A plastic control case stands on two upright tubes of a cable reel and lifts off by hand. One of these parts in each side of the case receives a tube. Heights are along the tube, from the rail that it grows from.

- Tube: 19 mm across, ending at 100 mm. Below 30.6 mm it bends away, and is 1 mm off line at 23 mm.
- Case foot: lower face at 23 mm on the tube's axis, with a 31 mm opening. The face is level, while the tube leans back by 5°. Off the reel, the case stands on it.
- Case floor: at about 59 mm, with a 26.1 mm hole. Water must not enter there.
- Case back: a boss ends 11.7 mm behind the tube's axis at 110 mm, with a 5.5 mm hole.
- Catch: an M8 × 1 index plunger from behind at 40 mm; its thread ends 10 mm from the axis.
- Each side carries 145 N in jolts. Upward, the catch on one side holds all 290 N.
- 600 a year.

The case's weight should rest on metal, not on its plastic floor. So the part is a blind sleeve, and the tube's end at 100 mm meets the bottom of the bore.

It is turned from aluminium and black anodised. The 19.8 mm bore guides the tube over 69 mm, with play enough for a painted tube. The mouth flares to 23 mm over 6 mm, which finds the tube and clears its bend.

The sleeve's lower end is square to the tube, and the foot's face is not. A sleeve that started at 23 mm, like the foot, would stand 1.3 mm out of it at the back, and a case that is set down would rest on this edge. So the sleeve starts at 25 mm, which keeps the edge 0.7 mm inside the foot.

The outside is 26 mm where it passes the case floor, and is bonded there against water. Below 47 mm it is 30 mm across. That makes the wall 5.1 mm thick at the plunger, or five turns of its thread.

The top 18 mm is solid. A milled flat there lies against the boss, with an M5 thread 13 mm deep for a screw through the case's back. Both sides use the same part.

CAD program (build123d, mm):

```python
"""Socket for one of the reel's upright tubes, here called a horn. Stands through the case's floor, where it is bonded, and is screwed to the case's back. The horn's end carries it. z runs up the horn from its rail, and x forward."""

import math
from build123d import *

TUBE = 19
TILT = 5  # degrees that horns and case lean back
CRADLE_Z = 601  # the rail's height above the ground, 80 mm ahead of the horn
HORN_X = -80
HORN_TOP = 694
SOCKET_STEPS, SOCKET_BORE, SOCKET_MOUTH = ((30, 25, 47), (26, 47, 118)), 19.8, (23, 6)  # along the horn, from its rail; the lower end stays inside the case's level foot
SOCKET_FLAT, SOCKET_SCREW_Z, PLUNGER_Z = 11.7, 110, 40
PLUNGER_D = 8


def sin(a):
    return math.sin(math.radians(a))


def tan(a):
    return math.tan(math.radians(a))


HORN_L = HORN_TOP - CRADLE_Z - HORN_X * tan(TILT)
HIGH = (Align.CENTER, Align.CENTER, Align.MAX)
CUT = Mode.SUBTRACT
ASTERN = (-1, 0, 0)


def path(points, closed=False):
    """Edges through the points. (point, r) rounds that corner; [point] is a point on an arc between its neighbours."""
    spots = [Vector(*p[0]) if isinstance(p[0], (tuple, Vector)) else Vector(*p) for p in points]
    stations = []
    for k, (p, at) in enumerate(zip(points, spots)):
        if isinstance(p, list):
            stations.append((at, True))
        elif isinstance(p, tuple) and isinstance(p[0], (tuple, Vector)) and p[1]:
            back, on = (spots[k - 1] - at).normalized(), (spots[(k + 1) % len(spots)] - at).normalized()
            half = back.get_angle(on) / 2
            stations += [(at + back * (p[1] / tan(half)), False), (at + (back + on).normalized() * (p[1] / sin(half) - p[1]), True), (at + on * (p[1] / tan(half)), False)]
        else:
            stations.append((at, False))
    stations += stations[:1] * closed
    edges = []
    for k, (at, on_arc) in enumerate(stations[1:], 1):
        if on_arc:
            edges.append(Edge.make_three_point_arc(stations[k - 1][0], at, stations[k + 1][0]))
        elif not stations[k - 1][1] and (at - stations[k - 1][0]).length > 1e-6:
            edges.append(Edge.make_line(stations[k - 1][0], at))
    return edges


def outline(points, plane=Plane.XY):
    """A face through (x, y) points; (x, y, r) is a rounded corner, [x, y] a point on an arc."""
    face = Face(Wire(path([[tuple(p)] if isinstance(p, list) else (p[:2], p[2]) if len(p) > 2 else p for p in points], closed=True)))
    return plane * (face if face.normal_at().Z > 0 else -face)


def rectangle(x0, x1, y0, y1, r=0, plane=Plane.XY):
    return outline([(x0, y0, r), (x1, y0, r), (x1, y1, r), (x0, y1, r)], plane)


def turned(*points, mode=Mode.ADD):
    """Revolves a half section of (radius, z) points about z."""
    revolve(outline(points, Plane.XZ), Axis.Z, mode=mode)


def stepped(*steps, bore=0, edge=0.4, mode=Mode.ADD):
    """A round body of (diameter, from, to) steps along z, with a lead-in at both ends."""
    points = [p for d, z0, z1 in steps for p in ((d / 2, z0), (d / 2, z1))]
    (r0, z0), (r1, z1) = points[0], points[-1]
    ends = ([(r0 - edge, z0), (r0, z0 + edge)], [(r1, z1 - edge), (r1 - edge, z1)]) if edge else (points[:1], points[-1:])
    turned((bore / 2, z0), *ends[0], *points[1:-1], *ends[1], (bore / 2, z1), mode=mode)


def block(x0, x1, y0, y1, z0, z1, r=0, mode=Mode.ADD):
    extrude(rectangle(*sorted((x0, x1)), *sorted((y0, y1)), r, Plane.XY.offset(min(z0, z1))), abs(z1 - z0), mode=mode)


def holes(spots, facing, d, depth, mode=CUT):
    """Holes from the spots inward, in a face that looks along `facing`."""
    with Locations(*[Plane(at, z_dir=facing) for at in spots]):
        Cylinder(d / 2, depth, align=HIGH, mode=mode)


(mouth, flare), low, top = SOCKET_MOUTH, SOCKET_STEPS[0][1], SOCKET_STEPS[1][2]
with BuildPart() as socket:
    stepped(*SOCKET_STEPS, edge=0.8)
    turned((0, low), (mouth / 2, low), (SOCKET_BORE / 2, low + flare), (SOCKET_BORE / 2, HORN_L), (0, HORN_L), mode=CUT)
    block(-TUBE, -SOCKET_FLAT, -TUBE, TUBE, 2 * SOCKET_SCREW_Z - top, top, mode=CUT)
    holes([(-SOCKET_FLAT, 0, SOCKET_SCREW_Z)], ASTERN, 5, 13)
    holes([(-TUBE, 0, PLUNGER_Z)], ASTERN, PLUNGER_D, TUBE)

result = socket.part
```
